- A linear axis is driven by an open-ended toothed belt. Each end is laid into a toothed plate, and this part holds it there.
- Belt: AT5, 32 mm wide, steel cords. Its back stands 1.5 mm above the plate's face when the teeth are seated.
- Toothed plate: 50 mm wide, 200 long, shared equally by the two ends. It can be drilled, and there is metal behind it for threads.
- Pull on one end: up to 1,500 N.
- Another plate runs parallel, 11 mm from the toothed plate's face. It covers the whole toothed plate, and is unbolted before the belt is re-laid.
- The belt is re-laid by hand in service, so the grip must not depend on how hard someone tightens.
- 24 a year.

The teeth carry the pull, and the clamp only has to stop them climbing out. So I control the squeeze by shape. A channel 33 mm wide and 1.3 mm deep lies over a back 1.5 mm high. The rims land on the toothed plate when the belt is pressed by 0.2, and more torque changes nothing.

Each clamp is 98 mm long, which covers almost 20 teeth and leaves 2 mm between the pair. Four M4 screws stand 41 mm apart across the belt, clear of its edges, and 50 mm apart along it.

Thickness is 6 mm. With a 2.2 mm button head that makes 8.2 of the 11 available, and 4.7 mm remains over the belt. The 2.8 mm left over the heads admits no key, so the screws can be turned only with the parallel plate off. The channel's depth matters to a tenth, so the part is milled from plate in two set-ups, then anodised.

The model, in FreeCAD:

```python
"""Belt clamp. Squeezes one end of the belt into the toothed grip.
Drawn with its channel up: the rims at z = 6 land on the grip, and the screws' heads bear on z = 0."""

import FreeCAD as App
import Part
from FreeCAD import Vector

CLEARANCE = {3: 3.4, 4: 4.5, 5: 5.5, 6: 6.6, 8: 9, 10: 11, 12: 14}
CARRIAGE_L = 200
BELT_W = 32
BELT_T = 1.5
GRIP_L = CARRIAGE_L
GRIP_W = 50
CLAMP_T = 6
CLAMP_SQUEEZE = 0.2

CLAMP_SCREWS = [Vector(x, y, 0) for x in (-GRIP_L / 8, GRIP_L / 8) for y in (-20.5, 20.5)]


def slab(length, width, thickness, radius=2):
    """A plate with rounded corners."""
    plate = Part.makeBox(length, width, thickness, Vector(-length / 2, -width / 2, 0))
    corners = [e for e in plate.Edges if e.BoundBox.ZLength > thickness / 2]
    return plate.makeFillet(radius, corners)


CLAMP_L, CLAMP_CHANNEL, CLAMP_CHANNEL_H = GRIP_L / 2 - 2, BELT_W + 1, BELT_T - CLAMP_SQUEEZE

clamp = slab(CLAMP_L, GRIP_W, CLAMP_T)
channel = Part.makeBox(
    CLAMP_L, CLAMP_CHANNEL, CLAMP_CHANNEL_H,
    Vector(-CLAMP_L / 2, -CLAMP_CHANNEL / 2, CLAMP_T - CLAMP_CHANNEL_H),
)
holes = [Part.makeCylinder(CLEARANCE[4] / 2, CLAMP_T, p) for p in CLAMP_SCREWS]
clamp = clamp.cut([channel] + holes)

result = clamp.removeSplitter()
Part.show(result)
```
